On top of an indoor robot, a removable panel covers the fixing points for superstructures and carries a desktop monitor, with up to 300 N resting on it. From the middle of the aluminium deck it lies on (x right, y rearward, mm), it has to hide M6 holes at (±75, ±75) and flush screws at (±84, -114), and finish level with a fixed rim 6 above the deck, whose opening is cut to the panel's outline with a gap of 1.5. The rim's outer edge is 149 ahead of the middle, and its screws stand 167 from the middle. The deck has M4 threads for the panel at (±40, -55) and (±52, 95), the first pair under the monitor's flat foot, and at (±45, 50) for the foot's own screws, plus a 42 cable hole at (0, 116) for a 40 mm snap grommet; 150 a year, indoors.

The deck carries the load, so the panel only passes it on in compression, and plain ABS sheet will do. The rim sets the thickness at 6. Routing the outline and holes from sheet needs no mould, and paint matches it to its surroundings.

The outline has three shallow bowed sides with shorter straight ones between, and reaches 157 at its corners. That covers the M6 holes at 106 from the middle and the front screws at 142. One bowed side faces the front, 135 from the middle, and with the gap it leaves the rim 12.5 wide there.

The foot stands on two of the panel's four screws, so all four are countersunk for M4. The sinks are 2.35 deep and leave 3.65 underneath. The foot's own screws pass through plain 4.5 holes into the deck, so a pull on the monitor does not hang on the plastic.

The cable hole is 40, concentric with the deck's larger one, where the grommet's fingers have room to spread under the panel. Taking out the monitor's two screws and the panel's four bares the deck.

CAD program (build123d, mm):

```python
"""Lid. The origin is on the ground below the middle of the deck, whose top lies at z = 494."""

import math
from build123d import *

def sin(a):
    return math.sin(math.radians(a))


def cos(a):
    return math.cos(math.radians(a))


def around(r, bearing):
    return r * sin(bearing), -r * cos(bearing)


def both(points):
    """Each point and its twin on the left."""
    return [(s * p[0], *p[1:]) for s in (1, -1) for p in points]


TOP_Z = 500
COVER_T = 6  # the lid, and the fixed rim round it
DECK_TOP = TOP_Z - COVER_T
LID_CORNER = 157
LID_SIDE = 135
LID_BEARING = 40
LID_SCREWS = both([(40, -55), (52, 95)])  # under and behind the monitor
CABLE_PORT, CABLE_PORT_D = (0, 116), 40
FOOT_SCREWS = both([(45, 50)])  # the monitor's foot is drilled for them


def lid_outline(grow=0):
    with BuildSketch() as outline:
        with BuildLine():
            for turn in (0, 120, 240):
                ends = [around(LID_CORNER + grow, turn + b) for b in (-LID_BEARING, LID_BEARING, 120 - LID_BEARING)]
                ThreePointArc(ends[0], around(LID_SIDE + grow, turn), ends[1])
                Line(*ends[1:])
        make_face()
        fillet(outline.vertices(), 6 + grow)
    return outline.sketch


with BuildPart() as lid:
    with BuildSketch(Plane.XY.offset(DECK_TOP)):
        add(lid_outline())
        with Locations(CABLE_PORT):
            Circle(CABLE_PORT_D / 2, mode=Mode.SUBTRACT)
    extrude(amount=COVER_T)
    with Locations(*[(x, y, TOP_Z) for x, y in FOOT_SCREWS]):
        Hole(4.5 / 2)
    with Locations(*[(x, y, TOP_Z) for x, y in LID_SCREWS]):
        CounterSinkHole(4.5 / 2, 9.2 / 2, counter_sink_angle=90)

result = lid.part
```
